A 12 V brushed motor needs its first gear. The shaft is 2 mm with a knurled end, and the motor is screwed to a steel plate before the gear goes on.

Distances are from the plate's gear side. The knurl runs from 0.2 to 4.2 mm. The mating wheel is acetal: 57 teeth, module 0.5, profile shift -0.45, 16.75 mm from the motor's axis, between 1.0 and 2.7 mm, and it floats up to 0.2 mm each way along its pin. Another wheel turns from 3.4 mm onward and overlaps this gear in plan, so the gear must end short of it.

Speed is up to 4,000 rpm, and torque up to 11 mN m in both directions. Quiet running counts. We build 100,000 a year.

Centre distance and mate leave 10 teeth of module 0.5. A profile shift of +0.45 saves such a small pinion from undercut, and leaves 1.1 mm of metal between tooth root and the 2 mm bore for the press fit.

At 4,000 rpm, eccentric teeth would whine. The blank is therefore turned and reamed in one chucking, and the teeth are hobbed on that bore. Free-cutting brass suits both steps and runs well on acetal. The load is light: 11 mN m at 2.5 mm radius is 4.4 N.

It is 2.6 mm wide, from 0.2 to 2.8 mm off the plate. That covers the 1.7 mm wheel with 0.8 mm over on the plate's side and 0.1 mm on the other, and stays 0.6 mm short of the next wheel. When the wheel floats 0.2 mm away from the plate, 1.6 mm of it is still in mesh, enough for so light a load. The knurled shaft drives it, so it needs no hub or screw.

The part in build123d (millimetres):

```python
"""Motor pinion. z = 0 is its end face 2.8 mm off the plate, and z points toward the plate."""

import math
from build123d import *

PRESSURE_ANGLE = 20
SHIFT = 0.45
FINE = 0.5
MOTOR_Z = 10
BACKLASH, TIP_CUT = 0.08, 0.1  # in modules; off each gear, and off the tips of those with a positive shift


def polar(centre, radius, angle):
    return (centre[0] + radius * math.cos(math.radians(angle)), centre[1] + radius * math.sin(math.radians(angle)))


MOTOR_PINION_W = 2.6
MOTOR_PINION_BORE = 2
MIN = (Align.CENTER, Align.CENTER, Align.MIN)


def tooth_edges(module, teeth, shift, numbers):
    """Involute teeth with round roots, from the foot of the first tooth to the foot of the last. Tooth 0 lies on +x."""
    alpha, pitch_r, step = math.radians(PRESSURE_ANGLE), module * teeth / 2, 360 / teeth
    base_r = pitch_r * math.cos(alpha)
    tip_r = pitch_r + module * (1 + shift - TIP_CUT * (shift > 0))
    root_r = pitch_r + module * (shift - 1.25)
    foot_r = root_r + 0.25 * module
    start_r = max(base_r, foot_r)

    def half_angle(r):
        roll = math.acos(min(1, base_r / r))
        return math.degrees((math.pi / 2 + 2 * shift * math.tan(alpha) - BACKLASH) / teeth + math.tan(alpha) - alpha - math.tan(roll) + roll)

    def at(r, angle):
        return polar((0, 0), r, angle)

    radii = [start_r + (tip_r - start_r) * f for f in (0, 0.1, 0.3, 0.6, 1)]
    foot, land, edges = half_angle(foot_r), half_angle(tip_r), []
    for k in numbers:
        middle = k * step
        for side in (-1, 1):
            edges.append(Edge.make_spline([Vector(at(r, middle + side * half_angle(r))) for r in radii]))
            if start_r > foot_r:
                edges.append(Edge.make_line(at(foot_r, middle + side * foot), at(start_r, middle + side * foot)))
        edges.append(Edge.make_three_point_arc(at(tip_r, middle - land), at(tip_r, middle), at(tip_r, middle + land)))
        if k != numbers[-1] or len(numbers) == teeth:
            edges.append(Edge.make_three_point_arc(at(foot_r, middle + foot), at(root_r, middle + step / 2), at(foot_r, middle + step - foot)))
    return edges, at(foot_r, numbers[-1] * step + foot)


def gear(module, teeth, shift=0):
    return Face(Wire(tooth_edges(module, teeth, shift, range(teeth))[0]))


with BuildPart() as part:
    extrude(gear(FINE, MOTOR_Z, SHIFT), amount=MOTOR_PINION_W)
    Cylinder(MOTOR_PINION_BORE / 2, MOTOR_PINION_W, align=MIN, mode=Mode.SUBTRACT)

result = part.part
```
